A robotic mower touches trees, posts and walls all season. This part covers the lower front of its plastic body and takes the scrapes.

- Body skirt: wall 2.8 mm thick. From the axle's middle on the ground, its lower line at 61 to 63 mm height runs through about (526, ±38), (510, ±108), (495, ±141), (413, ±250) and (328, ±267). Below that line the skirt is bevelled inward, down to its edge at 58 mm height at the nose, 56 mm at the front corners and 55 mm at the rear ends.
- The skirt may be covered up to 98 mm height at the nose, 122 mm at the front corners and 105 mm at the rear ends.
- Openings may be made in the skirt where this part needs them.
- Keep at least 50 mm above the ground, and within 8 mm of the skirt.
- Knock: 300 N from the front at 0.67 m/s. The ends must not peel off when the mower backs out of a bush.
- Replaceable from outside, without tools.
- Sun, rain, fertiliser. 20,000 a year.

It must be soft enough to spare what it hits and bend round both corners, yet come off by hand. Injection-moulded TPE does this in one piece, with its fixings moulded on.

The strip follows the skirt 0.3 mm off its surface. It stands 5 mm proud of the skirt across the nose, where head-on knocks land, and 2.8 mm round the corners, which mostly scrape along things. Its lower edge hangs to 56 mm above the ground. That is 2 mm below the skirt's edge at the nose, level with it at the front corners and 1 mm above it at the rear ends.

Five studs of 5 mm hold it, each with a barb 6.2 mm across that squeezes through a 5.2 mm hole. All of them point straight back, also at the slanting corners, so the mould opens to the front and the barbs strip off its core. They also let the nose be pushed on in one movement.

Studs alone would leave the ends free to peel. So a flat tab near each end passes through a slot in the skirt and hooks behind the wall.

The part in FreeCAD (millimetres):

```python
"""Front bumper."""

import math
import FreeCAD as App
import Part
from FreeCAD import Vector


def revolved(*profile):
    """A solid of revolution about Z from (radius, height) corners."""
    corners = [Vector(r, 0, z) for r, z in profile]
    return Part.Face(Part.makePolygon(corners + corners[:1])).revolve(Vector(0, 0, 0), Vector(0, 0, 1), 360)


def prism(corners, root, tip):
    """An outline of (x, y) corners drawn from root to tip along Z."""
    points = [Vector(x, y, root) for x, y in corners]
    return Part.Face(Part.makePolygon(points + points[:1])).extrude(Vector(0, 0, tip - root))


def sideways(profile, y0, y1):
    """An outline of (x, z) corners drawn along Y."""
    points = [Vector(x, y0, z) for x, z in profile]
    return Part.Face(Part.makePolygon(points + points[:1])).extrude(Vector(0, y1 - y0, 0))


SMOOTH = None
BAND_DEGREES = 16
DECK_Z, DECK_SLOPE = 246, 0.165  # the body's deck under the covers is a plane that falls to the front


def deck_z(x):
    return DECK_Z - DECK_SLOPE * x


def deck(x, y):
    return (x, y, deck_z(x))


SHELL_WALL = 2.8
SHELL_RIBS = [
    # nose
    (SMOOTH, (527.3, 22, 58), (527, 22, 63), None, (521, 22, 98), (514, 22, 106), (512, 22, 138), (497, 22, 215), (373, 17, 226), (371, 17, 222), (362, 17, 222), deck(350, 16)),
    (5, (526.3, 38, 58), (526, 38, 63), None, (520, 38, 98), (513, 36, 106), (511, 36, 138), (496, 35, 215), (373, 32, 226), (371, 32, 222), (362, 32, 222), deck(350, 32)),
    (7, (524.3, 52, 58), (524, 52, 63), None, (518, 52, 98), (511, 50, 106), (507, 47, 140), (499, 48, 167), (373, 40, 225), (371, 40, 221), (362, 42, 221), deck(350, 46)),
    (6, (518.3, 80, 58), (518, 80, 63), None, (512, 80, 99), (505, 78, 107), (501, 76, 142), (494, 75, 167), (373, 55, 226), (371, 56, 222), (362, 60, 222), deck(350, 66)),
    (6, (510.3, 108, 58), (510, 108, 63), None, (504, 109, 100), (497, 101, 108), (494, 97, 143), (488, 95, 166), (433, 84, 200), (431, 86, 196), (424, 93, 196), deck(410, 101)),
    # headlight slot
    (3, (506.3, 117, 58), (506, 117, 63), None, (500, 118, 109), (493, 111, 118), (491, 106, 144), (489, 104, 154), (478, 101, 165), (474, 101, 161), (461, 103, 161), deck(422, 108)),
    (4, (501.3, 128, 58), (501, 128, 63), None, (495, 129, 119), (488, 123, 128), (486, 116, 145), (485, 113, 154), (476, 111, 153), (469, 112, 153), (438, 114, 153), deck(422, 116)),
    (1, (495.3, 141, 58), (495, 141, 63), None, (489, 141, 119), (482, 136, 128), (480, 131, 145), (478, 129, 154), (470, 126, 153), (463, 125, 153), (434, 124, 153), deck(418, 123)),
    (SMOOTH, (475.3, 187, 57), (475, 187, 62), None, (469, 185, 121), (462, 180, 130), (459, 178, 146), (457, 176, 154), (449, 172, 153), (443, 168, 153), (417, 154, 153), deck(403, 146)),
    (22, (441.2, 238.2, 56), (441, 238, 61), None, (436, 233, 122), (430, 226, 131), (427, 223, 147), (424, 220, 154), (418, 214, 153), (413, 209, 153), (398, 193, 153), deck(386, 182)),
    # front corner and sill
    (6, (413, 250.3, 56), (413, 250, 61), None, (413, 241, 122), (409, 234, 131), (404, 231, 150), (402, 229, 158), (399, 226, 164), (396, 222, 164), (389, 210, 164), deck(376, 191)),
    (6, (396, 254.3, 55), (396, 254, 60), None, (398, 249, 104), (390, 242, 112), (378, 238, 153), None, (374, 230, 168), (373, 226, 168), (369, 215, 168), deck(360, 196)),
    (1, (328, 267.3, 55), (328, 267, 61), None, (352, 258, 105), (352, 247, 110), (348, 241, 160), None, (350, 233, 174), (349, 229, 174), (347, 218, 174), deck(342, 199)),
]


def spread(table):
    """The table as a net of points, net[line][rib]."""
    full = [[Vector(*p) if p else (Vector(*rib[k]) + Vector(*rib[k + 2])) * 0.5 for k, p in enumerate(rib[1:])] for rib in table]
    return [list(line) for line in zip(*full)]


def toward(p, q, reach, most):
    return p + (q - p) * min(reach / (q - p).Length, most)


def bands(before, line, after, blend):
    """The lines that take a crease round its blend in narrow ruled bands"""
    turn = sorted(math.degrees((p - a).getAngle(b - p)) for a, p, b in zip(before, line, after))[-2]
    count = min(math.ceil(turn / BAND_DEGREES), 4, math.ceil(blend / 1.5))
    legs = [(toward(p, a, blend, 0.45), p, toward(p, b, blend, 0.45)) for a, p, b in zip(before, line, after)]
    shares = [(k / count, (k + 1) / count) for k in range(count)]
    return [[a * ((1 - s) * (1 - t)) + p * (s + t - 2 * s * t) + b * (s * t) for a, p, b in legs] for s, t in shares]


def rounded_ribs(net, table):
    """The net with its ribs blended up to the last one, and the places of the smooth ribs in its lines."""
    columns, smooth = [list(c) for c in zip(*net)], set()
    nose = [Vector(p.x, 0.4 * p.y, p.z) for p in columns[0]]
    out = [nose]
    for before, column, after, rib in zip([nose] + columns, columns, columns[1:], table):
        if rib[0] is SMOOTH:
            smooth.add(len(out))
            out.append(column)
        else:
            out += bands(before, column, after, rib[0])
    out.append(columns[-1])
    return [list(line) for line in zip(*out)], smooth


def half_line(points, smooth):
    """The points of one line: an arc in short steps round each smooth rib, straight elsewhere."""
    out, steps = [points[0]], 8
    for k in range(1, len(points)):
        if k in smooth:
            start = out[-1]
            end = (points[k] + points[k + 1]) * 0.5 if k + 1 in smooth else points[k + 1]
            for n in range(1, steps + 1):
                t = n / steps
                out.append(start * (1 - t) ** 2 + points[k] * (2 * t * (1 - t)) + end * t ** 2)
        elif k - 1 not in smooth:
            out.append(points[k])
    return out


def across(p):
    return Vector(p.x, -p.y, p.z)


BUMPER_FOOT, BUMPER_GAP, BUMPER_THIN, BUMPER_THICK, STUD_D = 56, 0.3, 2.6, 5, 5
FRONT_STUDS = [(0, 80), (90, 80), (-90, 80), (185, 88), (-185, 88)]  # (y, z)
TAB_SLOT, TAB_Z, TAB_HEIGHT = (352, 387), 81, 6  # a tab at each end of the front bumper


def left_and_right(solid):
    return [solid, solid.mirror(Vector(0, 0, 0), Vector(0, 1, 0))]


def skirt(low, high):
    """The shell's skirt between two of its lines, as rulings (foot, head) from the nose to the last rib, with its arcs in short steps."""
    lines, smooth = rounded_ribs(spread(SHELL_RIBS), SHELL_RIBS)
    return list(zip(half_line(lines[low], smooth), half_line(lines[high], smooth)))


def at_height(foot, head, z):
    """The point of a ruling at height z."""
    return foot + (head - foot) * ((z - foot.z) / (head.z - foot.z))


def bumper_tab(rulings):
    """Passes through its slot in the skirt, and hooks behind the wall."""
    (rear, front), half = TAB_SLOT, TAB_HEIGHT / 2
    level = [at_height(foot, head, TAB_Z) for foot, head in rulings]

    def skirt_y(x):
        a, b = next((a, b) for a, b in zip(level, level[1:]) if b.x <= x <= a.x)
        return a.y + (b.y - a.y) * (x - a.x) / (b.x - a.x)

    hook, root, tip = skirt_y(rear) - SHELL_WALL - 0.6, (front + 4, skirt_y(front + 4) + 1.4), rear - 10
    plan = [(rear + 1, skirt_y(rear) + 1.2), root, (tip, root[1] + 0.6), (tip, hook - 0.2), (rear + 1, hook)]
    side = [(tip - 1, TAB_Z - half), (front + 5, TAB_Z - half - 0.6), (front + 5, TAB_Z + half + 0.6), (tip - 1, TAB_Z + half)]
    return prism(plan, TAB_Z - 5, TAB_Z + 5).common(sideways(side, 240, 280))


def stud(strip, y, z):
    """A barbed pin on the back of the strip, cut off 1 mm under its surface."""
    inside = strip.common(Part.makeLine(Vector(1000, y, z), Vector(0, y, z)))
    point = min((v.Point for v in inside.Vertexes), key=lambda p: p.x)
    spot = Part.Vertex(point)
    back = min(strip.Faces, key=lambda f: f.distToShape(spot)[0])
    normal = back.normalAt(*back.Surface.parameter(point))
    if normal.x > 0:
        normal = normal * -1
    slant = 1 / abs(normal.x)
    barb = (BUMPER_GAP + SHELL_WALL) * slant + math.sqrt(max(slant ** 2 - 1, 0)) * (STUD_D / 2 + 0.6) + 0.15
    pin = revolved((0, -4), (STUD_D / 2, -4), (STUD_D / 2, barb), (STUD_D / 2 + 0.6, barb), (STUD_D / 2 - 0.8, barb + 4), (0, barb + 4))
    pin.Placement = App.Placement(point, App.Rotation(Vector(0, 0, 1), Vector(-1, 0, 0)))
    return pin.common(Part.makeCylinder(20, 20, point - normal, normal))


def bumper(rulings, section, studs, tabs):
    """A rubber strip that lies on the skirt. section(foot, head) gives its corners as (height, distance from the skirt)."""
    rulings = [(across(foot), across(head)) for foot, head in rulings[::-1]] + rulings
    wires = []
    for k, (foot, head) in enumerate(rulings):
        out = Vector(0, 0, 0)
        if k > 0:
            out = out + (foot - rulings[k - 1][0]).normalize()
        if k + 1 < len(rulings):
            out = out + (rulings[k + 1][0] - foot).normalize()
        out = Vector(out.y, -out.x, 0).normalize()
        corners = [at_height(foot, head, z) + out * off for z, off in section(foot, head)]
        wires.append(Part.makePolygon(corners + corners[:1]))
    strip = Part.makeLoft(wires, True, True)
    pins = [stud(strip, y, z) for y, z in studs]
    return strip.fuse(pins + tabs).removeSplitter()


def section(foot, head):
    y, top = abs(foot.y), min(head.z, 97 + (head.x - 352) / 10) if head.x < 400 else head.z
    step = min(max(foot.z + 4 + (y - 106) * 1.2, foot.z + 4), top - 14)  # the face steps back under a line that climbs toward each corner
    proud = BUMPER_THICK - (BUMPER_THICK - BUMPER_THIN - 0.2) * min(max((y - 150) / 60, 0), 1)
    sunk = proud - 0.4 if y < 106 else BUMPER_THIN
    return [(BUMPER_FOOT, BUMPER_GAP), (BUMPER_FOOT, 2), (foot.z + 1, sunk), (step, sunk), (step + 5, proud), (top - 5, proud), (top - 1, proud - 1.2), (top - 1, BUMPER_GAP)]


rulings = skirt(1, 3)
result = bumper(rulings, section, FRONT_STUDS, left_and_right(bumper_tab(rulings)))
Part.show(result)
```
